The base holds a welding robot on its stand and carries the swing axis. Datum: stand's top z 0, swing axis x = y = 0, x forward; mm.

- **Stand:** 320 square; four M16 on a 260 square; two Ø16 dowels at x 100, y ±132, 16 proud.
- **Swing reducer, from above:** flange face z 138, Ø136 spigot, 16 M6 on Ø147. Its gears need Ø110 down to z 106, in grease.
- **Turret:** underside z 175. Its stop screw sweeps radius 148 to 166, down to z 163.
- **Stop block:** seat z 138, two M12 at x −172, y ±28; 35 kN sideways.
- **Harness, about Ø20:** rolls in a U at radius 110; its clip's M6 is at radius 128, 152° from x.
- **Connector plate:** face x −245; M5 at y 0 and ±130, z 14 and 128.
- **Earth:** M5 inside, M8 outside.

Loads: 1,300 N m tilting, 740 N m turning. 1,000 a year.

This part doesn't move, so weight costs nothing in the drives. Cast iron is cheap and stiff, and sand casting forms the closed rooms with cores.

A drum of about Ø296 surrounds a Ø168 hub. The ring between them is where the harness rolls, and it opens into the connector box behind. The drum and the box's sides are about 9 mm thick, but the drum steps in to about 7 above z 144. The floor is 14. The drum ends at z 172, 3 mm under the turret.

The hub is closed at z 104, so it holds the gears' grease. A hollow below leaves a 10 mm floor there and avoids a heavy lump of iron.

The plate is 20 mm thick, with spot faces for the bolt washers. Tilting puts 1,300 / (0.26 × 2) = 2.5 kN on each of two bolts, little for M16.

The underside, rim, reducer seat and stop seat carry 3 mm or so to mill off. The earth screws get bare machined faces.

CAD program (CadQuery, mm):

```python
"""Base."""

import math
import cadquery as cq


def polar(r, angle, centre=(0, 0)):
    return centre[0] + r * math.cos(math.radians(angle)), centre[1] + r * math.sin(math.radians(angle))


def ring(d, count, start=0, centre=(0, 0)):
    return [polar(d / 2, start + 360 * k / count, centre) for k in range(count)]


def grid(first, second):
    return [(a, b) for a in first for b in second]


def rect(a0, b0, a1, b1, r=0):
    return [(a0, b0, r), (a1, b0, r), (a1, b1, r), (a0, b1, r)]


DRAFT, STOCK, LEAD_IN, DRILL_POINT, JIG_DRILL_POINT = 1.5, 3, 0.5, 140, 118
PITCH = {5: 0.8, 6: 1, 8: 1.25, 12: 1.75}
TAP_DRILL = {5: 4.2, 6: 5, 8: 6.8, 12: 10.2}
CLEAR = {6: 6.6, 16: 18}

SPIGOT, FLANGE_TO, CASE_CIRCLE = 136, 42, 147
CASE_SCREWS = 16

BASE_SIDE, BASE_PLATE, BASE_BOLT_PITCH, DRUM_D, DRUM_TOP = 300, 20, 260, 296, 172
DRUM_STEP, DRUM_NECK_D, DRUM_BLEND, ZERO_BOSS = 144, 292, 8, rect(130, -10, 145, 10, 2)
BOX_BACK, BOX_FRONT, BOX_HALF, BOX_NECK, BOX_TOP, BASE_WALL = -245, -170, 146, 98, 140, 9
BASE_FLOOR, BASE_HUB_D, BASE_SUMP = 14, 168, 104
BOX_WINDOW = rect(-120, 24, 120, 118, 12)
SWING_FACE = 180
BASE_HUB_TOP = SWING_FACE - FLANGE_TO
BASE_BOLTS = grid(*[(-BASE_BOLT_PITCH / 2, BASE_BOLT_PITCH / 2)] * 2)
BASE_DOWELS, BASE_FIXTURE = grid([100], (-132, 132)), ring(250, 8, 22.5)
LOOP_R = 110
LOOP_START = 152
PLATE_SCREWS = grid((-130, 0, 130), (14, 128))
CLIP_REACH = 18
BASE_EARTH, BASE_EARTH_Z = (-96, 0), 116  # a boss on the back of the hub
STOP_SCREWS, STOP_SEAT, BOLT_SEAT = grid([-172], (-28, 28)), BOX_TOP - 2, BASE_PLATE - 2
EARTH_BOLT = (-205, 118)
DATUM, DATUM_HALF = 153, 30  # the plate's two setting faces, in front and on the right


def outline(corners):
    """A sketch through corners (a, b) or (a, b, radius)."""
    points = [c[:2] for c in corners]
    sketch = cq.Sketch().polygon([*points, points[0]])
    for a, b, r in (c for c in corners if len(c) > 2 and c[2]):
        sketch = sketch.vertices(cq.selectors.NearestToPointSelector((a, b, 0))).fillet(r).reset()
    return sketch


def pad(start, end, corners, draft=0, edge=0):
    """Extrudes a list of corners along Z, with draft and a rounded top edge."""
    boss = cq.Workplane("XY", origin=(0, 0, start)).placeSketch(outline(corners)).extrude(end - start, taper=draft)
    return boss.faces(">Z").edges().fillet(edge) if edge else boss


def spun(corners):
    """Revolves corners (radius, z) or (radius, z, fillet) about Z."""
    return cq.Workplane("XZ").placeSketch(outline(corners)).revolve(360, (0, 0, 0), (0, 1, 0))


def cylinders(points, d, start, end):
    return cq.Workplane("XY", origin=(0, 0, start)).pushPoints(points).circle(d / 2).extrude(end - start)


def drill(d, depth, angle=DRILL_POINT):
    r = d / 2
    return [(0, 0), (0, -depth - r / math.tan(math.radians(angle / 2))), (r, -depth), (r, 0)]


def tap(d, depth):
    core, deep = TAP_DRILL[d] / 2, depth + 3 * PITCH[d]
    tip = core / math.tan(math.radians(DRILL_POINT / 2))
    return [(0, 0), (0, -deep - tip), (core, -deep), (core, -depth), (d / 2, -depth), (d / 2, 0)]


def cutters(profile, places, turn=0):
    """Round tools with their mouths at places; they point down until turned about Y."""
    tool = spun(profile).rotate((0, 0, 0), (0, 1, 0), turn).val()
    return cq.Workplane(obj=cq.Compound.makeCompound([tool.moved(cq.Location(cq.Vector(*p))) for p in places]))


def at(level, points):
    return [(x, y, level) for x, y in points]


half, top = BASE_SIDE / 2, DRUM_TOP + STOCK
skin = pad(-STOCK, BASE_PLATE, rect(-half, -half, half, half, 14), DRAFT, 2)
datum = pad(-STOCK, BASE_PLATE - 3, rect(half - 10, -DATUM_HALF, DATUM + STOCK, DATUM_HALF, 3), DRAFT)
skin = skin.union(datum).union(datum.rotate((0, 0, 0), (0, 0, 1), -90))

# the drum, and its blend as far as the plate reaches
r, lean = DRUM_D / 2, math.tan(math.radians(1.1))
drum = spun([(0, 0), (r + 12, 0), (r + 12, BASE_PLATE - 1), (r - lean * BASE_PLATE, BASE_PLATE - 1, DRUM_BLEND),
             (r - lean * DRUM_STEP, DRUM_STEP), (0, DRUM_STEP)]).rotate((0, 0, 0), (0, 0, 1), 180)
reach = 2 * (r - 3.3 + lean * (top + STOCK))
drum = drum.intersect(cq.Workplane("XY", origin=(0, 0, -STOCK)).rect(reach, reach).extrude(top + STOCK, taper=1.1))
skin = (
    skin.union(drum)
    .union(cq.Workplane("XY").circle(DRUM_NECK_D / 2).extrude(top, taper=1.1))
    .union(pad(DRUM_STEP - 14, DRUM_TOP - 5, ZERO_BOSS, 1.1))
    .union(pad(-STOCK, BOX_TOP, [(BOX_BACK - 6, -BOX_HALF, 10), (BOX_FRONT, -BOX_HALF, 12), (BOX_FRONT, -BOX_NECK, 8), (-60, -BOX_NECK, 12),
                                 (-60, BOX_NECK, 12), (BOX_FRONT, BOX_NECK, 8), (BOX_FRONT, BOX_HALF, 12), (BOX_BACK - 6, BOX_HALF, 10)], 1.1, 5))
    .cut(pad(-10, DRUM_TOP, rect(BOX_BACK - 10, -half, BOX_BACK, half)))  # the core forms the connector face flat
)

# The ring in which the harness rolls, the connector box, and the hollow under the hub. Each mouth runs on as a core print.
r, hub, top = DRUM_D / 2 - BASE_WALL, BASE_HUB_D / 2, BASE_HUB_TOP + STOCK
rooms = (
    spun([(0, BASE_SUMP), (61, BASE_SUMP, 6), (63, top), (hub - 1, top), (hub + 1.5, BASE_FLOOR, 5),
          (r, BASE_FLOOR, 14), (r - 4, DRUM_TOP + 40), (0, DRUM_TOP + 40)])
    .union(pad(BASE_FLOOR, BOX_TOP - 14, rect(-200, BASE_WALL - BOX_NECK, -95, BOX_NECK - BASE_WALL, 8), 1.1, 4))
    .union(pad(BASE_FLOOR, BOX_TOP - 13, rect(BOX_BACK + 16, BASE_WALL - BOX_HALF, BOX_FRONT - BASE_WALL, BOX_HALF - BASE_WALL, 8), 1.1, 4))
    .union(cq.Workplane("YZ", origin=(BOX_BACK - 20, 0, 0)).placeSketch(outline(BOX_WINDOW)).extrude(46))
)
earth_end = 2 - BASE_HUB_D / 2
earth_boss = (
    cq.Workplane("XY", origin=(0, 0, BASE_EARTH_Z + STOCK))
    .center((BASE_EARTH[0] + earth_end) / 2, 0)
    .slot2D(earth_end - BASE_EARTH[0] + 16, 16)
    .extrude(-STOCK - 9, taper=3)
)
hollow = (
    cq.Workplane("XY", origin=(0, 0, -STOCK))
    .circle(BASE_HUB_D / 2 - BASE_WALL)
    .extrude(BASE_SUMP - 10 + STOCK, taper=3)
    .faces(">Z").edges().fillet(10)
)
piece = skin.cut(rooms.cut(earth_boss)).cut(hollow)

# fixture counterbores and holes
piece = piece.cut(cutters(drill(17, 8, JIG_DRILL_POINT), at(-STOCK, BASE_FIXTURE), 180))
piece = piece.cut(cutters(drill(CLEAR[6], BASE_FLOOR + 5), at(-STOCK, BASE_FIXTURE), 180))

# underside, front datum and right datum
piece = piece.cut(pad(-STOCK - 0.2, 0, rect(-255, -160, 160, 155)))
piece = piece.cut(pad(-0.2, BASE_PLATE, rect(DATUM, -DATUM_HALF - 12, DATUM + 20, DATUM_HALF + 12)))
piece = piece.cut(pad(-0.2, BASE_PLATE, rect(-DATUM_HALF - 12, -DATUM - 20, DATUM_HALF + 12, -DATUM)))

# dowel holes, locating hole and clip thread
piece = piece.cut(cylinders(BASE_DOWELS, 16, 0, BASE_PLATE + 2))
piece = piece.cut(cylinders([(132, -102)], 12, 0, BASE_PLATE + 2))
piece = piece.cut(cutters(tap(6, BASE_FLOOR + 2), at(0, [polar(LOOP_R + CLIP_REACH, LOOP_START)]), 180))

# rim and hub face
piece = piece.cut(pad(DRUM_TOP, DRUM_TOP + STOCK + 0.2, rect(-150, -150, 150, 150)))
piece = piece.cut(cylinders([(0, 0)], BASE_HUB_D + 8, BASE_HUB_TOP, BASE_HUB_TOP + STOCK))

# reducer seat and threads
seat = [(0, 0), (0, -16), (SPIGOT / 2, -16), (SPIGOT / 2, -LEAD_IN), (SPIGOT / 2 + LEAD_IN, 0)]
piece = piece.cut(cutters(seat, [(0, 0, BASE_HUB_TOP)]))
piece = piece.cut(cutters(tap(6, 12), at(BASE_HUB_TOP, ring(CASE_CIRCLE, CASE_SCREWS, 180 / CASE_SCREWS))))

# stop seat and threads
piece = piece.cut(pad(STOP_SEAT, STOP_SEAT + STOCK + 0.2, rect(-201, -46, -148, 46, 10)))
piece = piece.cut(cutters(tap(12, 17), at(STOP_SEAT, STOP_SCREWS)))

# bolt seats and holes
piece = piece.cut(cylinders(BASE_BOLTS, 33, BOLT_SEAT, BOLT_SEAT + STOCK))
piece = piece.cut(cylinders(BASE_BOLTS, CLEAR[16], 0, BASE_PLATE + 1))

# plate threads
piece = piece.cut(cutters(tap(5, 11), [(BOX_BACK, y, z) for y, z in PLATE_SCREWS], -90))

# earth face and thread
piece = piece.cut(cylinders([BASE_EARTH], 20, BASE_EARTH_Z, BASE_EARTH_Z + STOCK))
piece = piece.cut(cutters(tap(5, 11), at(BASE_EARTH_Z, [BASE_EARTH])))

# earth bolt face and thread
piece = piece.cut(cylinders([EARTH_BOLT], 20, STOP_SEAT, BOX_TOP))
piece = piece.cut(cutters(tap(8, 14), at(STOP_SEAT, [EARTH_BOLT])))

# zero mark, under the stop screw
piece = piece.cut(cutters(drill(3, 1.5, JIG_DRILL_POINT), [(DRUM_D / 2 - 3.3, 0, DRUM_TOP - 14)], 90))

result = piece
```
